The four brush halves of a pool robot each need a core that carries the brush sleeves and turns on a fixed rod. That makes 20,000 a year.

Positions are along the rod from the robot's middle, in mm.

- A fixed support fills the space up to 4.
- Inner end: a pressed-in bush, Ø13 tapering by 0.65° a side, 10 long overall, with a flange Ø18 × 1.
- Outer end, at 154: a drive wheel with a pressed-in spigot, Ø50 tapering by 0.55° a side, 12 long, and two opposite dogs, 6 wide and 7.5 long, reaching out to R26.2.
- Rubber and foam sleeves fill 7.6 to 153.3. They are stretched on from the outer end; the rubber ones have a bore of Ø52.8 with two opposite keyways 3 wide, to R28.2.
- Torque from the wheel: 6 N m at most, if one brush jams.
- The inside may flood. Chlorinated water.

PP is cheap, light and unharmed by pool water. At 20,000 a year the tube is injection moulded in one piece, in a mould split along its length, with a core from each end.

It is 54 mm outside, so the 52.8 mm sleeves grip by stretch. Two keys, 3 mm wide and 1.2 mm high, stop them from turning. A 68 mm flange at the inner end is the stop they are pushed against.

The bore is 50 mm at the outer end, for the wheel's spigot, and narrows inward by 0.55° a side so that the core draws. The wall grows from 2 to 3.4 mm.

Two notches take the dogs. At 6 N m each dog pushes with 6 / (2 × 0.0256) = 117 N on about 9 mm² of wall, or 13 MPa, even if the press fit gives no help.

The inner end is closed by a web with a short hub, whose seat has the bush's own taper.

CAD program (build123d, mm):

```python
"""Brush tube."""

import math
from build123d import *

BUSH_SEAT = 12.91
BUSH_DRAFT = 0.65
TUBE_X, TUBE_R = (4.8, 154), 27


def tan(degrees):
    return math.tan(math.radians(degrees))


def mirrored(half):
    """The whole of an outline from its right half, listed from the bottom up."""
    return half + [(-u, v, r) for u, v, r in reversed(half) if u]


def outline(corners, at=0, inset=0, plane=Plane.XY):
    """A closed wire through corners (u, v, radius), moved in by inset, at a height above the plane."""
    points = [Vector(c[0], c[1], at) for c in corners]
    way = math.copysign(1, sum(a.cross(b).Z for a, b in zip(points, points[1:] + points[:1])))
    ends = []
    for k, p in enumerate(points):
        a, b = (p - points[k - 1]).normalized(), (points[(k + 1) % len(points)] - p).normalized()
        turn = math.atan2(a.cross(b).Z, a.dot(b))
        p += Vector(0, 0, way).cross(a + b) * (inset / (1 + a.dot(b)))
        r = corners[k][2] if len(corners[k]) > 2 else 0
        if r:
            r = max(r - inset * math.copysign(1, turn * way), 0.3)
            leg = r * math.tan(abs(turn) / 2)
            ends.append((p - a * leg, p + (b - a).normalized() * (r / math.cos(turn / 2) - r), p + b * leg))
        else:
            ends.append((p,))
    edges = []
    for here, there in zip(ends, ends[1:] + ends[:1]):
        edges += [Edge.make_three_point_arc(*here)] if len(here) > 1 else []
        edges.append(Edge.make_line(here[-1], there[0]))
    return Wire(edges).transform_shape(plane.reverse_transform)


def prism(corners, start, end, draft=0, inset=0, plane=Plane.XY):
    """An outline drawn from start to end, narrowing by the draft."""
    first = outline(corners, start, inset, plane)
    if not draft:
        return Solid.extrude(Face(first), plane.z_dir * (end - start))
    return Solid.make_loft([first, outline(corners, end, inset + abs(end - start) * tan(draft), plane)], ruled=True)


def block(x0, x1, y0, y1, z0, z1):
    return Solid.make_box(abs(x1 - x0), abs(y1 - y0), abs(z1 - z0), Plane((min(x0, x1), min(y0, y1), min(z0, z1))))


def turned(section, plane=Plane.XY):
    """A section (radius, height, corner radius) revolved about the plane's normal."""
    return Solid.revolve(Face(outline(section, plane=Plane.XZ)), 360, Axis.Z).transform_shape(plane.reverse_transform)


def around(count, *solids, start=0):
    return [s.rotate(Axis.Z, start + 360 * k / count) for k in range(count) for s in solids]


def tube_bore(depth):
    return TUBE_R - 2 - depth * tan(0.55)


def bush_seat(depth):
    """The radius so far under the flange; bush and seat have the same draft."""
    return BUSH_SEAT / 2 - depth * tan(BUSH_DRAFT)


start, end = TUBE_X
with BuildPart() as tube:
    add(turned([(bush_seat(0.4), start + 0.9), (BUSH_SEAT / 2 + 0.35, start + 0.5), (11, start + 0.5), (11.1, start), (34, start), (34, start + 1.9), (TUBE_R, start + 2.7), (TUBE_R, end), (tube_bore(0), end),
                (tube_bore(end - start - 3.5), start + 3.5, 1), (9, start + 3.5), (8.8, start + 9.7), (bush_seat(9.2), start + 9.7)]))
    add(around(2, block(TUBE_R - 1, TUBE_R + 1.2, -1.5, 1.5, start + 2, end - 10)))  # keys for the mats
    add(around(2, prism(mirrored([(3.2, end - 8, 0), (3.4, end + 1, 0)]), 20, 30, plane=Plane.XZ)), mode=Mode.SUBTRACT)  # notches for the end wheel's dogs

result = tube.part
```
